Inside a prosthetic hand, a drive that swings the thumb lies across the palm and needs a support. Datum: middle of the wrist face, X to the fingers, Y to the thumb, Z out of the palm.

The drive's foot is 11 mm wide, centred on X 21, and faces outward at Z 15. It has M2 threads at Y 3.5 and -2. A wheel 5 mm wide rises past that face from Y 6.5 onward, and below it the drive, at most 12 mm wide there, lies in a trough of the frame from X 14 to 28. The support stands on the hand's frame at Z 7, where M3 threads wait at (32, -3.7) and (32, 4). Beyond X 36 the frame drops to Z 5. A light plastic rim is screwed on top with M2 at (17, -5.5) and (25, -5.5). The room ends at Z 20.

A 70 N push on the thumb's pad reaches the foot as 6.0 N m tipping it across its width or, with the thumb beside the palm, 6.7 N m twisting it about Z. Some sweat is possible. Yearly need: 400.

The drive can only be held from above and from one side, so the piece is a post with a cantilevered roof, milled from 7075-T6. Sweat pits this alloy when bare, so it is then anodised.

The post stands on the frame from X 28 to 36 with both M3 screws. The roof reaches back over the drive to X 14. It is 4 mm thick over the foot and ends at Z 19. A groove 11.1 mm wide and 1 mm deep takes the foot, so its flanks and not the screws stop it from twisting.

The post needs such a hold on the frame too. Its M3 screws stand 7.7 mm apart and, in class 12.9, clamp with about 3,500 N each. At a friction of 0.15 they resist 3,500 x 0.15 x 7.7 = 4.0 N m of the 6.7, and beyond that the post would slip in their clearance holes. So a lip 3 mm thick runs across its whole width, joined to the post's front from Z 7 to 12 and reaching 1.8 mm further down. It is pushed against the frame's step at X 36 before the screws are tightened. About the lip's end the same screws resist 3,500 x 0.15 x (4.3 + 12) = 8.6 N m. That end then bears at most 2 x 3,500 x 0.15 = 1,050 N. If only its last 2 mm touch, half way down the step, they bend with 1,050 x 0.9 / (2 x 3²/6) = 315 MPa, which the alloy stands.

At the groove's edge the roof is 16.3 mm wide: 6,000 / (16.3 x 4²/6) = 138 MPa. Corners and holes raise this, but the alloy yields at about 500 MPa.

The foot's screws lie on its centreline, 5.5 mm from the edge about which it tips. Each pulls with 6,000 / 5.5 / 2 = 545 N, so they must be high-strength screws. Their heads sink into counterbores over 1.5 mm of metal. A notch at the thumb side clears the wheel.

The model, in CadQuery:

```python
"""Thumb bracket. Carries the opposition drive across the heel of the palm"""

import cadquery as cq

SWING_AT = (21, 15, 14)  # the drive of the thumb's opposition, whose pin lies along X
MODULE = 0.6
TEETH = 20
THUMB_TEETH = 25
HOUSING_WIDTH = 11
THUMB_FOOT_SCREWS = (-11.5, -17)
THUMB_FOOT_FACE = 1
WINDOW = (14.8, 5.5, 1.3)
M2_CLEAR = 2.2
M2_WELL = 4.4
M2_SEAT = 1.5
M3_CLEAR = 3.4
M3_WELL = 6
M3_HEAD = 3
FRAME_SCREWS = [(17, -5.5), (25, -5.5)]
CHASSIS_HALF = 7
TROUGH = (14, 28)
SEAT_PLAY = 0.1
BRACKET_X, BRACKET_Y, BRACKET_ROOF, BRACKET_LIP, BRACKET_SCREWS = (14, 36), (-8, 8.3), 4, 1, [(32, -3.7), (32, 4)]
BRACKET_TOP = SWING_AT[2] + THUMB_FOOT_FACE + BRACKET_ROOF
BRACKET_STOP = (3, 5.2, 12)  # the lip that keeps the post from twisting, against the frame's step: thickness, from and to which height


def pin_rise(teeth):
    return MODULE * (teeth - TEETH) / 2


def sector_window(teeth):
    rise = pin_rise(teeth)
    length, width, radius = WINDOW
    return (
        cq.Workplane("XY", origin=(SWING_AT[0], SWING_AT[1] - rise / 2, SWING_AT[2]))
        .rect(width, length + rise)
        .extrude(10)
        .edges("|Z")
        .fillet(radius)
    )


seat, top = BRACKET_TOP - BRACKET_ROOF, BRACKET_TOP
(back, front), (thickness, stop_low, stop_high) = BRACKET_X, BRACKET_STOP
housing = (HOUSING_WIDTH + SEAT_PLAY) / 2

part = (
    cq.Workplane("XZ", origin=(0, BRACKET_Y[1], 0))
    .polyline([
        (back, top),
        (back, seat - BRACKET_LIP),
        (SWING_AT[0] - housing, seat - BRACKET_LIP),
        (SWING_AT[0] - housing, seat),
        (SWING_AT[0] + housing, seat),
        (SWING_AT[0] + housing, seat - BRACKET_LIP),
        (TROUGH[1], seat - BRACKET_LIP),
        (TROUGH[1], CHASSIS_HALF),
        (front, CHASSIS_HALF),
        (front, stop_low),
        (front + thickness, stop_low),
        (front + thickness, stop_high),
        (front, stop_high),
        (front, top),
    ])
    .close()
    .extrude(BRACKET_Y[1] - BRACKET_Y[0])
    .edges("|Z and <X")
    .fillet(1)  # the front corners stay square, for the lip
    .cut(sector_window(THUMB_TEETH))
)

result = (
    part.faces(">Z")
    .workplane(origin=(0, 0, top))
    .pushPoints([(SWING_AT[0], SWING_AT[1] + x) for x in THUMB_FOOT_SCREWS])
    .cboreHole(M2_CLEAR, M2_WELL, BRACKET_ROOF - M2_SEAT)
    .faces(">Z")
    .workplane(origin=(0, 0, top))
    .pushPoints(BRACKET_SCREWS)
    .cboreHole(M3_CLEAR, M3_WELL, M3_HEAD)
    .faces(">Z")
    .workplane(origin=(0, 0, top))
    .pushPoints(FRAME_SCREWS)
    .hole(2)
)
```
